This is the running surface of one omniwheel roller. The wheel has two rows of six rollers, the rows turned 30° to each other, and it must roll on hard indoor floors as smoothly as a plain wheel of 185 mm. Measured from the wheel's centre, the roller's axis lies at 76.5 mm, square to the wheel's radius. The part sits on a plastic core of 14 mm diameter, between two end rims of 16 mm that stand 52 mm apart. It must not turn or creep on that core, and it has to go on over a rim, whose outer edge is ramped. A wheel normally puts 43 N on the floor through one roller, and 425 N if the robot is dropped. Grip matters, as the drive passes through it. We need 36 a year.

For smooth rolling the tread's outline has to be part of the wheel's own circle. It is an arc of 92.5 mm radius, which makes a barrel 32 mm thick in the middle and 24.5 mm at the ends. A plain 32 mm cylinder would stand 3.6 mm outside the circle at its ends, and the wheel would bump.

At 52 mm long, each tread covers 32.6° of the rim. With twelve rollers 30° is needed, so the next one touches down before the last lifts.

The material is polyurethane of about 90 Shore A, which grips and still stretches. The bore is 13.8 mm, 0.2 mm under the core, so the tread holds itself. It has to stretch by 16% to pass the 16 mm rim.

For 36 pieces a mould isn't worth making. They are turned from rod; a plug in the bore keeps the soft barrel from giving way under the tool.

The model, in CadQuery:

```python
"""Tread. A barrel whose outline is the wheel's circle. It is stretched on to its core.
The origin is the roller's middle, 76.5 mm from the wheel's centre; z runs along the roller's axis."""

import math
import cadquery as cq

WHEEL_R = 92.5
ROLLER_D, ROLLER_L = 32, 52
ROLLER_AT = WHEEL_R - ROLLER_D / 2
CORE_D = 14
TREAD_BORE = CORE_D - 0.2  # it grips the core

end = math.sqrt(WHEEL_R**2 - (ROLLER_L / 2) ** 2) - ROLLER_AT
tread = (
    cq.Workplane("XZ")
    .moveTo(end, ROLLER_L / 2)
    .lineTo(TREAD_BORE / 2, ROLLER_L / 2)
    .lineTo(TREAD_BORE / 2, -ROLLER_L / 2)
    .lineTo(end, -ROLLER_L / 2)
    .threePointArc((ROLLER_D / 2, 0), (end, ROLLER_L / 2))
    .close()
    .revolve(360, (0, 0, 0), (0, 1, 0))
)

result = tread
```
